A large mouse guides the table of a wire bonder, and its two front buttons start the bonds. This is the right one. Datum: the middle of the top of the mouse's base plate; x right, y to the rear, z up.

- Outside, it continues the mouse's rounded body: 63, 59 and 49 mm wide at z = 8, 17 and 25, with the front corners, before they are rounded, at y = -27, -16 and 1. Between them the front is hollowed by 8% of the width.
- The fixed shell leaves the body open in front of y = 4.5 and above z = 5. The left button is a mirror image and meets it at x = 0.
- Pivot: a 2 mm pin along x, at y = 0 and z = 13. A lug of the shell stands at x = 20.3.
- Switch: its plunger's top is at (12, -15, 5.5), with 0.7 mm of travel. It also returns the button.
- The button must not rub or jam anywhere in its movement.
- The shell is painted, and the button should match it.
- 200 a year.

The outer face is part of a freely curved body, and only 200 are needed, so I print the button in PA12 and paint it like the shell. It is a skin about 2.2 mm thick with three things inside.

- A hub of 5 mm with a 2.2 mm hole turns on the pin. It runs from x = 0.1 to 20, so the lug and the other button keep it in place sideways.
- A web joins the hub to the skin.
- A post of 4 mm comes down on the plunger. It is 15 mm in front of the pin, so 2.5° of swing gives 15 × sin 2.5° = 0.65 mm, within the switch's 0.7 mm.

The gaps follow from that swing. The front edge, 25 mm from the pin, sinks by 1.1 mm, so the skin ends 1.5 mm above the shell. At the rear the lower corner moves back by 0.3 mm, and the seam is 0.5 mm. Toward the left button I leave 0.5 mm on this side.

The hub stands 0.4 mm proud of the skin and the web there. If it ended flush with them, the painted edges of the two buttons would touch and rub whenever the buttons slide together on the pin. Now only the hubs meet, with the skins 0.8 mm apart; the play in the two holes takes up to 0.5 mm of that at the front, which leaves 0.3 mm.

CAD program (FreeCAD, mm):

```python
"""Right button."""

import math
import FreeCAD as App
import Part
from FreeCAD import Vector

RIGHT = Vector(1, 0, 0)
UP = Vector(0, 0, 1)


def both(x, *rest):
    return [(-x, *rest), (x, *rest)]


MOUSE_ROWS = [(0, 64, -28, 72, 13, 24), (8, 63, -27, 71, 13, 25), (17, 59, -16, 67, 15, 24), (25, 49, 1, 60, 16, 21), (29, 34, 13, 51, 11, 15), (31, 14, 25, 39, 4, 6)]
MOUSE_WALL, MOUSE_DENT, BUTTON_SEAM, BUTTON_HUB_X = 2.2, 0.08, (4.5, 5), 20
BUTTON_PIN = (0, 13)
BUTTON_SWITCHES = both(12, -15)


def mirrored(half, *middle):
    """A whole outline from its right half, listed from front to rear."""
    return [*middle, *half, *[(-p[0], *p[1:]) for p in reversed(half)]]


def inset(corners, by):
    """The corners (u, v, radius) moved to the left of their path; radii stay concentric."""
    points, moved = [Vector(c[0], c[1], 0) for c in corners], []
    for k, corner in enumerate(corners):
        before, after = points[k] - points[k - 1], points[(k + 1) % len(points)] - points[k]
        a, b = (Vector(-v.y, v.x, 0).normalize() for v in (before, after))
        point = points[k] + (a + b) * (by / (1 + a.dot(b)))
        radius = corner[2] - math.copysign(1, before.cross(after).z) * by
        moved.append((point.x, point.y, radius))
    return moved


def outline(corners, z):
    """A closed wire at height z through rounded corners (u, v, radius)."""
    points, arcs = [Vector(c[0], c[1], z) for c in corners], []
    for k, corner in enumerate(corners):
        point, radius = points[k], corner[2]
        back = (points[k - 1] - point).normalize()
        ahead = (points[(k + 1) % len(points)] - point).normalize()
        half = back.getAngle(ahead) / 2
        reach = radius / math.tan(half)
        middle = (back + ahead).normalize() * (radius / math.sin(half) - radius)
        arcs.append((point + back * reach, point + middle, point + ahead * reach))
    edges = []
    for k, arc in enumerate(arcs):
        edges.append(Part.Arc(*arc).toShape())
        edges.append(Part.LineSegment(arc[2], arcs[(k + 1) % len(arcs)][0]).toShape())
    return Part.Wire(edges)


def block(x0, x1, y0, y1, z0, z1):
    """A block between its faces."""
    return Part.makeBox(x1 - x0, y1 - y0, z1 - z0, Vector(x0, y0, z0))


def boss(d, at, way, length):
    return Part.makeCylinder(d / 2, length, Vector(*at), way)


def stack(rows, wall=0, dent=0):
    """Lofts rounded sections (z, width, y0, y1, front radius, rear radius), each made smaller by wall; dent hollows the front by that part of the width."""
    plans = [(z, mirrored([(w / 2, y0, front), (w / 2, y1, rear)], (0, y0 + dent * w, w / 2))) for z, w, y0, y1, front, rear in rows]
    return Part.makeLoft([outline(inset(plan, wall), z) for z, plan in plans], True, False, False, 8)


def mouse_body(wall):
    return stack([(z * (1 - wall / 40) - wall / 4, *row) for z, *row in MOUSE_ROWS], wall, dent=MOUSE_DENT)


def make_right_button():
    (x, y), (rear, low) = BUTTON_SWITCHES[1], BUTTON_SEAM
    room = mouse_body(MOUSE_WALL)
    room = room.cut(block(0, 12, -3, 3, BUTTON_PIN[1] - 3, 30))
    room = room.cut(boss(4, (x, y, low), UP, 20))

    button = mouse_body(0).cut(room)
    button = button.common(block(0.5, 35, -35, rear - 0.5, low + 1.5, 35))
    # the hub stands proud of the skin, so that only the hubs of the two buttons meet
    button = button.fuse(boss(5, (0.1, *BUTTON_PIN), RIGHT, BUTTON_HUB_X - 0.1)).removeSplitter()
    button = button.fuse(boss(4, (x, y, 5.5), UP, 2)).removeSplitter()
    button = button.cut(boss(2.2, (0, *BUTTON_PIN), RIGHT, BUTTON_HUB_X))
    return button.removeSplitter()


result = make_right_button()
Part.show(result)
```
